- People will sit on the bonnet of this robot. Two of these supports, side by side, keep its 3 mm plastic skin from caving in.
- Load: 800 N at mid-length, all on one support.
- Below: two rubber buffers, 30 across, with centres 412 apart along the support.
- Above: the bonnet's flat underside, parallel to the support. A strip of foam tape, 19 wide and 2.3 thick, joins the two.
- The support should sag less than 3 mm, so that the skin isn't creased.
- Sheltered but humid space, up to 40 °C in the shade.
- 200 a year.

A sitter in the middle makes 800 N x 412 mm / 4 = 82 N m. A square tube of 25 x 25 x 2 has a section modulus of about 1,230 mm³, so it sees 67 MPa. In 6061-T6 that is about a quarter of yield.

Sag is 800 x 412³ / (48 x 69,000 x 15,400) = 1.1 mm, inside the 3 allowed. Steel would sag less, but it weighs three times as much for stiffness that isn't needed.

The corners are rounded to 3 mm, which leaves a flat of 19 on top, exactly the tape's width. The tape lets the plastic grow with heat along the metal.

At 440 long, the tube reaches 14 past each buffer's centre, nearly to the buffer's edge. It can shift a little and still be supported. It has no holes: tape holds it above and weight below. So it is sawn to length from stock tube and left bare, as 6061 doesn't rust.

The model, in FreeCAD:

```python
"""Bonnet bow, drawn standing on one end: its length runs up from z = 0. In the robot it lies down, with any of its four sides on top."""

import FreeCAD as App
import Part
from FreeCAD import Vector

TUBE_WALL = 2
BOW, BOW_R, BOW_L = 25, 3, 440


def bar(size, radius, length):
    """A square bar standing on z = 0, centred on the z axis, with rounded long edges."""
    box = Part.makeBox(size, size, length, Vector(-size / 2, -size / 2, 0))
    return box.makeFillet(radius, [e for e in box.Edges if e.BoundBox.ZLength > length / 2])


length = BOW_L
size = BOW
wall = TUBE_WALL
radius = BOW_R

result = bar(size, radius, length).cut(bar(size - 2 * wall, radius - wall, length))
Part.show(result)
```
